Design the outer skin of a laboratory machine's swinging front cover, 150 a year.

Datum: the machine's vertical axis at bench level; angles anticlockwise from x (right), y to the back.

- Floor and top plates carry the skin, from z = 75 to 886.5. Their edge is a 300 mm radius at the front, then straight back along x = -300 to y = 105.
- On the right, the skin ends just ahead of a panel whose face is at y = -110.
- A curved sash slides up inside, out to radius 299. It covers 174° to 314°, z = 136 to 472. Its grip, centred on 244°, passes through the skin; the grip's top is at z = 154 and must be stopped after 310 mm of lift. The opening must be at least 250 mm high.
- The cover pivots at x = -293, y = 88, and opens at least 110° clockwise. Up to z = 105 the frame and deck pass 19.4 mm from that axis.

It is pulled with about 28 N and wiped with ethanol.

The skin curves one way only, so 5 mm ABS sheet can be cut flat and bent hot over a form. At 150 a year that avoids a mould.

It bends to 300 mm inside, to suit the plates, and runs from the straight left side round to 338°. There its inner edge is 2.4 mm ahead of the front panel. The sash keeps 1 mm of clearance.

The window spans 127° about the grip, from z = 142 to 464, with 10 mm corners. Its upper edge is the sash's stop: 154 + 310 = 464. The sash overlaps it on every side.

The rear edge needs a notch. Its outer corner would swing on a 20.8 mm radius and strike the frame at 19.4 mm. Cutting 4 mm off the edge up to z = 107 reduces that radius to 17.7 mm. Above the deck the edge keeps its full width.

CAD program (OpenSCAD, mm):

```openscad
// Cover shell.

$fn = 96;

LEFT = -305;
SKIRT = 75;
TOP = 890;
JAMB_Y = 110;
TUBE_H = 50;
FRAME_Z = 45;
PLATE = 10;  // the deck's thickness
DECK_Z = FRAME_Z + TUBE_H;
DECK = DECK_Z + PLATE;
COVER_R = 305;
COVER_T = 5;
COVER_END = 338;
COVER_TOP = TOP - 3.5;
COVER_BACK = JAMB_Y - 5;
WINDOW_MID = 244;
WINDOW_HALF = 64;
WINDOW_Z = [142, 464];
eps = 0.01;

function row(count, pitch, middle = 0) =
    [for (k = [0 : count - 1]) middle + (k - (count - 1) / 2) * pitch];

module block(xs, ys, zs) {
    translate([xs[0], ys[0], zs[0]])
        cube([xs[1] - xs[0], ys[1] - ys[0], zs[1] - zs[0]]);
}

// What a rounding of radius r takes off a square corner at the origin.
module corner_waste(r) {
    difference() {
        translate([-eps, -eps]) square(r + eps);
        translate([r, r]) circle(r);
    }
}

// A part of a ring about z, with its four corners rounded.
module band(radii, angles, zs, corner = 0) {
    difference() {
        rotate([0, 0, angles[0]])
            rotate_extrude(angle = angles[1] - angles[0], $fn = 360)
                translate([radii[0], zs[0]])
                    square([radii[1] - radii[0], zs[1] - zs[0]]);
        if (corner > 0)
            for (i = [0, 1], k = [0, 1])
                rotate([0, 0, angles[i]])
                    translate([radii[0] - 1, 0, zs[k]])
                        mirror([0, i, 0]) mirror([0, 0, k])
                            rotate([90, 0, 90])
                                linear_extrude(radii[1] - radii[0] + 2)
                                    corner_waste(corner);
    }
}

zs = [SKIRT, COVER_TOP];

difference() {
    union() {
        band([COVER_R - COVER_T, COVER_R], [180, COVER_END], zs);
        block([LEFT, LEFT + COVER_T], [0, COVER_BACK], zs);
    }
    // swings past frame and deck
    block([LEFT - eps, LEFT + COVER_T + eps], [COVER_BACK - 4, COVER_BACK + eps], [SKIRT - eps, DECK + 2]);
    band([COVER_R - 2 * COVER_T, COVER_R + COVER_T], row(2, 2 * WINDOW_HALF - 1, WINDOW_MID), WINDOW_Z, 10);
}
```
